A servo rotor's core is built from two 25 mm packs of 0.5 mm sheets, stacked in the press. This is the sheet that finishes a pack; in the motor the two finished ends lie against each other. Positions are from the shaft axis, angles from the x axis.
- The sheet before it has four pegs, 1.22 mm across and standing 0.25 mm proud, at radius 9.9 mm, at 26.25 degrees and every 90 degrees on.
- Eight flat-backed magnets, 8.6 mm wide, are glued on 11 mm from the axis, the first at 3.75 degrees.
- Shaft: 16.03 mm js6, with a keyway 3 mm wide at 90 degrees, its floor 7 mm from the axis. The keyway sets the pack's angle.
- Peak torque 4 N m.
- Two per motor, 20,000 a year.

The last sheet has to take the pegs before it and leave nothing standing out, or the two packs wouldn't meet. So it is pierced with four 1.2 mm holes. The 1.22 mm pegs press into them and end halfway through the 0.5 mm thickness.

It carries flux like the rest of the pack, so it is electrical steel, M400-50A, stamped from strip and pressed onto the pack in the same die.

The outline is an octagon, 22 mm across flats. Each flat is 8.7 mm long between its rounded corners, just enough for an 8.6 mm magnet. The holes fall at the corners, between magnets, where the ring is widest: 1.3 mm of steel is left towards the bore.

The bore is 16 mm, a light press on the shaft. A tab 2.96 mm wide enters the keyway with 0.04 mm of play and stays 0.15 mm off its floor, so it sets the angle without disturbing the fit.

The model, in build123d:

```python
"""Rotor end lamination."""

import math
from build123d import *

POLES = 8
CORE_FLATS = 22
CORE_BORE = 16
ROTOR_SHEET = 0.5
STEP_SKEW = 7.5
CORE_KEYWAY_W, CORE_KEYWAY_FLOOR, CORE_TAB_PLAY = 3, 7, 0.04  # the sheets' tab lies half the step off a pole; the rear pack is turned over
INTERLOCK_D = 1.2
INTERLOCK_R = 9.9


def polar(radius, degrees):
    return radius * math.cos(math.radians(degrees)), radius * math.sin(math.radians(degrees))


def outline(points, plane=Plane.XY):
    """A closed outline through points; a third number rounds that corner."""
    area = sum(a[0] * b[1] - a[1] * b[0] for a, b in zip(points, points[1:] + points[:1]))
    with BuildSketch(plane) as sketch:
        Polygon(*[p[:2] for p in (points if area > 0 else points[::-1])], align=None)
        for x, y, radius in (p for p in points if len(p) == 3):
            fillet(sketch.vertices().sort_by_distance((x, y, 0))[0], radius)
    return sketch.sketch


POLE_ANGLES = [STEP_SKEW / 2 + k * 360 / POLES for k in range(POLES)]
CORE_CORNERS = [(*polar(CORE_FLATS / 2 / math.cos(math.pi / POLES), a + 180 / POLES), 0.5) for a in POLE_ANGLES]
INTERLOCK_POINTS = [polar(INTERLOCK_R, a + 180 / POLES) for a in POLE_ANGLES[::2]]


def core_bore():
    with BuildSketch() as sketch:
        Circle(CORE_BORE / 2)
        with Locations((0, CORE_KEYWAY_FLOOR + 0.15)):
            RectangleRounded(CORE_KEYWAY_W - CORE_TAB_PLAY, CORE_KEYWAY_W, 0.25, align=(Align.CENTER, Align.MIN), mode=Mode.SUBTRACT)
    return sketch.sketch


def rotor_sheet():
    with BuildPart() as sheet:
        with BuildSketch():
            add(outline(CORE_CORNERS))
            add(core_bore(), mode=Mode.SUBTRACT)
        extrude(amount=ROTOR_SHEET)
    return sheet.part


# Pierced where the others have pegs, so that the pack ends flat.
with BuildPart() as lamination:
    add(rotor_sheet())
    with Locations(*INTERLOCK_POINTS):
        Hole(INTERLOCK_D / 2)

result = lamination.part
```
